A delivery robot's hub motors ride up and down on guide rods; this part joins motor to rods. 2,000 a year, one design for both sides, the left one turned half round.

Datum: centre of the motor flange's face; x outboard, y forward, z up.

- Motor: 14 mm pilot, four M6 on a 36 mm circle at 45 degrees. The tyre's inner face is at x = 10.
- Two 12 mm rods at x = -25, y = ±55. Flanged clip bushes need 14 mm holes, with barbs 4.86 mm behind their flanges. Their outward seats lie at z = 49 and 146.
- On the upper seat: springs round the rods, a helper spring at y = 0 whose 13 mm bolt head passes through, and an M5 damper stud at y = 27 (on the left side of the robot at y = -27).
- A roll bar's 14 mm bush at y = 37.6, z = -8.3 slides 5 mm fore and aft.
- Below z = 42, counting its droop, it passes a slot 114 mm long in y.
- Loads: 400 N up at x = 35, and 160 N sideways at the floor, z = -82.5.

The axle lies 49 mm below the lower bushes, so the part is a channel with a tongue reaching down. One blank of 4.76 mm S235 gives both: it is laser cut and bent, and the lower flange is parted into two ears so that the tongue stays straight between them. That thickness suits the bushes' barbs.

At the tongue's root the loads add up to 400 x 0.037 + 160 x 0.146 = 38 N m. On 70 x 4.76 mm that is 145 MPa, below the steel's 235.

The four bush holes are drilled and reamed in line after bending, since bends alone would not align them. A 14.5 mm hole passes the helper's bolt head.

The roll bar's bush runs in an open fork, 14.25 mm wide between 9 mm prongs. Both edges have a fork, so the same piece serves left and right. Tumbling breaks the cut edges, and powder coating protects the steel. The four bush holes are masked, with a 20 mm circle round them on both faces of the sheet: 0.07 mm of powder a face would make it 4.90 mm thick, too much for the barbs' 4.86, and would narrow the reamed holes until the bushes pinch the rods.

The part in CadQuery (millimetres):

```python
"""Wheel carrier. Its origin is the middle of the face that the motor's flange lies on. It has a fork on both edges, so that one piece serves both sides."""

import math
import cadquery as cq

BASE_PLATE_Z = 97
BASE_PLATE_T = 9.53
PILLAR_L = 177
FLOOR_Z = BASE_PLATE_Z + BASE_PLATE_T
TOP_PLATE_Z = FLOOR_Z + PILLAR_L
WHEEL_D = 165
HUB_X, HUB_PCD, HUB_PILOT = 165, 36, 14  # the motor's flange: four M6 on a 36 circle
HUB_SCREWS = [(HUB_PCD / 2 * math.cos(math.radians(a)), HUB_PCD / 2 * math.sin(math.radians(a))) for a in (45, 135, 225, 315)]
GUIDE_D = 12
GUIDE_X = 140
GUIDE_Y = 55
DROOP, BUMP = 18, 12
DROOP_STOP_L = 6
BUMP_STOP_L = 42
BUSH_FLANGE = 1
CARRIER_T, CARRIER_W, CARRIER_TONGUE_W = 4.76, 150, 70
CARRIER_Z0 = FLOOR_Z + DROOP_STOP_L + DROOP + BUSH_FLANGE
CARRIER_Z1 = TOP_PLATE_Z - BUMP_STOP_L - BUMP - BUSH_FLANGE
HELPER_HEAD_D = 13
HELPER_WAY_D = HELPER_HEAD_D + 1.5  # the bolt's head passes through the carrier
DAMPER_Y = 27
ROLL_BAR_D = 12
ROLL_BAR_ARM = 76
ROLL_BAR_DIP = 7
BLOCK_H = 13.5
ROLL_BAR_Y, ROLL_BAR_Z = 113, BASE_PLATE_Z - BLOCK_H
FORK_Y, FORK_Z = ROLL_BAR_Y - ROLL_BAR_ARM * math.cos(math.radians(ROLL_BAR_DIP)), ROLL_BAR_Z - ROLL_BAR_ARM * math.sin(math.radians(ROLL_BAR_DIP))  # where its ends lie in the carriers
FORK_W, FORK_PRONG, FORK_REACH = ROLL_BAR_D + 2.25, 9, 52


def box(x0, x1, y0, y1, z0, z1):
    return cq.Workplane("XY", origin=(x0, y0, z0)).box(x1 - x0, y1 - y0, z1 - z0, centered=False)


def both_sides(half):
    """A symmetric polygon from its corners on the right, bottom to top."""
    return [*half, *[(-x, y) for x, y in reversed(half)]]


low, high, inward, fork = CARRIER_Z0 - WHEEL_D / 2, CARRIER_Z1 - WHEEL_D / 2, GUIDE_X - HUB_X - 20, FORK_Z - WHEEL_D / 2
ear = FORK_W / 2 + FORK_PRONG

# bent sheet, with an inner radius of its own thickness
outside = box(inward, 0, -CARRIER_W / 2, CARRIER_W / 2, low, high).edges("|Y and >X").fillet(2 * CARRIER_T)
inside = (
    box(inward, -CARRIER_T, -CARRIER_W / 2, CARRIER_W / 2, low + CARRIER_T, high - CARRIER_T)
    .edges("|Y and >X")
    .fillet(CARRIER_T)
)
channel = outside.cut(inside).cut(
    box(inward - 1, 1, -CARRIER_TONGUE_W / 2 - 6, CARRIER_TONGUE_W / 2 + 6, low - 1, low + 3 * CARRIER_T)
)

# it reaches down to the axle
tongue = (
    cq.Workplane("YZ")
    .polyline(both_sides([
        (FORK_REACH, fork - ear),
        (FORK_REACH, fork + ear),
        (CARRIER_TONGUE_W / 2, fork + ear),
        (CARRIER_TONGUE_W / 2, low + 16),
    ]))
    .close()
    .extrude(-CARRIER_T)
    .edges("|X and (>Y or <Y)")
    .fillet(3)
    .edges("|X")
    .edges(cq.selectors.BoxSelector(
        (-CARRIER_T - 1, -CARRIER_TONGUE_W / 2 - 1, fork + ear - 1),
        (1, CARRIER_TONGUE_W / 2 + 1, fork + ear + 1),
    ))
    .fillet(5)
)
slots = (
    cq.Workplane("YZ")
    .pushPoints([(FORK_Y + 14, fork), (-FORK_Y - 14, fork)])
    .slot2D(32 + FORK_W, FORK_W)
    .extrude(-CARRIER_T)
)

carrier = (
    channel.union(tongue)
    .cut(slots)
    .copyWorkplane(cq.Workplane("XY", origin=(GUIDE_X - HUB_X, 0, high)))
    .pushPoints([(0, -GUIDE_Y), (0, GUIDE_Y)])
    .hole(GUIDE_D + 2)  # reamed in line
    .pushPoints([(0, 0)])
    .hole(HELPER_WAY_D)
    .pushPoints([(0, DAMPER_Y)])
    .hole(5.5)
    .copyWorkplane(cq.Workplane("YZ"))
    .pushPoints(HUB_SCREWS)
    .hole(6.6)
    .pushPoints([(0, 0)])
    .hole(HUB_PILOT + 0.3)
)

result = carrier
```
